At the tail of our crawler's camera cradle, one block must carry the camera's dock and join the tether's wires to it, dry at 1 bar. Datum: camera axis on the block's front face; x sideways, y aft, z up, in mm.

It stands on a cradle tongue at z = −33, held by two M5 screws from below at x = ±18, y = 12. The dock screws in on the axis, M16 × 1, 8 deep, with an 8 mm wire passage. A lock ring with a 46 flange turns in front and needs a 3 mm stop pin at radius 21, 60 degrees below +x. A camera guard plugs into a 6 mm hole, 8 deep, at x = −13, z = 31. The camera's index line is at z = 20, on the −x side.

The tether socket has an M10 × 1 stem, 7 long, and a 12 mm hexagon; it enters from above on the +x side. Its earth core must bond to the block. Two more cores and an earth go on to the motor, in a 5 mm cable that leaves the block aft at x = 23, z = 17.5. The transmission starts at y = 29. The camera may rest its 40 N on the dock. We build 300 a year.

The wires have to turn from a vertical socket to a horizontal dock, and that corner decides the shape. I mill the block from 6061-T6, 62 mm wide and 24 mm deep, which leaves 5 mm to the transmission, and paint only its outside.

A 14 mm wide pocket, open at the back, runs from the axis to below the socket. The motor's cable leaves through its open back. The joints are made in the open and then potted, so water that passes one connector does not reach the other. An M3 earth screw sits in the pocket's floor, under the resin.

The socket stands at x = 23, y = 16 on a lowered ledge. Its 18 mm seat is open to the rear and takes a 12 mm deep socket, about 17 mm outside, from above. An open spanner's head, about 26 mm wide, would foul the wall at x = 14. The M16 thread runs 9.5 mm deep, so the dock tightens before it bottoms. The two M5 threads are 11.5 mm deep, ample for 40 N. The upper rear edge is chamfered, and the index line is a shallow milled groove.

The model, in CadQuery:

```python
"""Bulkhead."""

from math import atan2, cos, degrees, hypot, radians, sin
import cadquery as cq

PITCHES = {3: 0.5, 4: 0.7, 5: 0.8, 6: 1, 8: 1.25}
SIDE_R = 5.5
TONGUE_TOP = -33
BULKHEAD_Y, BULKHEAD_SCREWS, BULKHEAD_THREAD = 196, [(-18, 208), (18, 208)], 11.5
BULKHEAD_W, BULKHEAD_L, BULKHEAD_TOP, LEDGE_X, LEDGE_Z, BULKHEAD_EDGE = 62, 24, 38, 16, 30, 3
GUARD_HOLE, GUARD_HOLE_D, GUARD_HOLE_L, INDEX_MARK = (-13, 31), 6, 8, (-20, -12, 20)
DOCK_THREAD = 16
DOCK_IN = 8
WIRE_FLOOR, WIRE_ROOM, WIRE_END, BOND_AT, BOND_THREAD = 11, 14, (21.5, 14), (12, 8), 6  # the potted pocket and its earth screw
TETHER_AT, TETHER_SEAT, SPOT_D = (23, 16), 28, 18  # on the ledge, clear of the transmission
SOCKET_THREAD = 10
STOP_R = 21
STOP_ANGLE = -60
SMALL_PIN_D = 3
SMALL_PIN_IN = 5


def polar(r, angle, about=(0, 0)):
    return about[0] + r * cos(radians(angle)), about[1] + r * sin(radians(angle))


def hole(plane, at, d, depth):
    """A drilling that enters against the plane's normal."""
    return cq.Workplane(plane, origin=at).circle(d / 2).extrude(-depth)


def tapped(plane, at, d, depth, pitch=None):
    """A blind thread with its tap drill running on."""
    pitch = pitch or PITCHES[d]
    return hole(plane, at, d, depth).union(hole(plane, at, round(d - pitch, 1), depth + 2 * pitch))


def slot(plane, start, end, width, depth):
    """A round-ended slot between two centres on the plane."""
    dx, dy = end[0] - start[0], end[1] - start[1]
    return (
        plane.center((start[0] + end[0]) / 2, (start[1] + end[1]) / 2)
        .slot2D(hypot(dx, dy) + width, width, degrees(atan2(dy, dx)))
        .extrude(depth)
    )


half = BULKHEAD_W / 2
bulkhead = (
    cq.Workplane("XZ")
    .moveTo(-half, TONGUE_TOP)
    .lineTo(half, TONGUE_TOP)
    .lineTo(half, LEDGE_Z - BULKHEAD_EDGE)
    .lineTo(half - BULKHEAD_EDGE, LEDGE_Z)
    .lineTo(LEDGE_X + SIDE_R, LEDGE_Z)
    .tangentArcPoint((LEDGE_X, LEDGE_Z + SIDE_R), relative=False)
    .lineTo(LEDGE_X, BULKHEAD_TOP)
    .lineTo(-half, BULKHEAD_TOP)
    .close()
    .extrude(-BULKHEAD_L)
    .edges(">Z and >Y")
    .chamfer(BULKHEAD_EDGE + 1)
)

bulkhead = bulkhead.cut(hole("XZ", (0, 0, 0), DOCK_THREAD, DOCK_IN + 1.5))
bulkhead = bulkhead.cut(hole("XZ", (0, 0, 0), DOCK_THREAD - 1, WIRE_FLOOR))

wire_room = slot(cq.Workplane("XZ", origin=(0, WIRE_FLOOR, 0)), (0, 0), WIRE_END, WIRE_ROOM, WIRE_FLOOR - BULKHEAD_L)
bulkhead = bulkhead.cut(wire_room)
bulkhead = bulkhead.cut(tapped("ZX", (BOND_AT[0], WIRE_FLOOR, BOND_AT[1]), 3, BOND_THREAD))

# the tether socket's seat, with room for a deep socket from above
seat = slot(cq.Workplane("XY", origin=(0, 0, TETHER_SEAT)), TETHER_AT, (TETHER_AT[0], 2 * BULKHEAD_L), SPOT_D, BULKHEAD_TOP)
bulkhead = bulkhead.cut(seat)
bulkhead = bulkhead.cut(hole("XY", (*TETHER_AT, TETHER_SEAT), SOCKET_THREAD, TETHER_SEAT - WIRE_END[1]))

stop_x, stop_z = polar(STOP_R, STOP_ANGLE)
bulkhead = bulkhead.cut(hole("XZ", (stop_x, 0, stop_z), SMALL_PIN_D, SMALL_PIN_IN))
bulkhead = bulkhead.cut(hole("XZ", (GUARD_HOLE[0], 0, GUARD_HOLE[1]), GUARD_HOLE_D, GUARD_HOLE_L))

# the camera's index line
index_line = slot(cq.Workplane("XZ"), (INDEX_MARK[0], INDEX_MARK[2]), (INDEX_MARK[1], INDEX_MARK[2]), 1.5, -0.4)
bulkhead = bulkhead.cut(index_line)

for x, y in BULKHEAD_SCREWS:
    bulkhead = bulkhead.cut(tapped("YX", (x, y - BULKHEAD_Y, TONGUE_TOP), 5, BULKHEAD_THREAD))

result = bulkhead
```
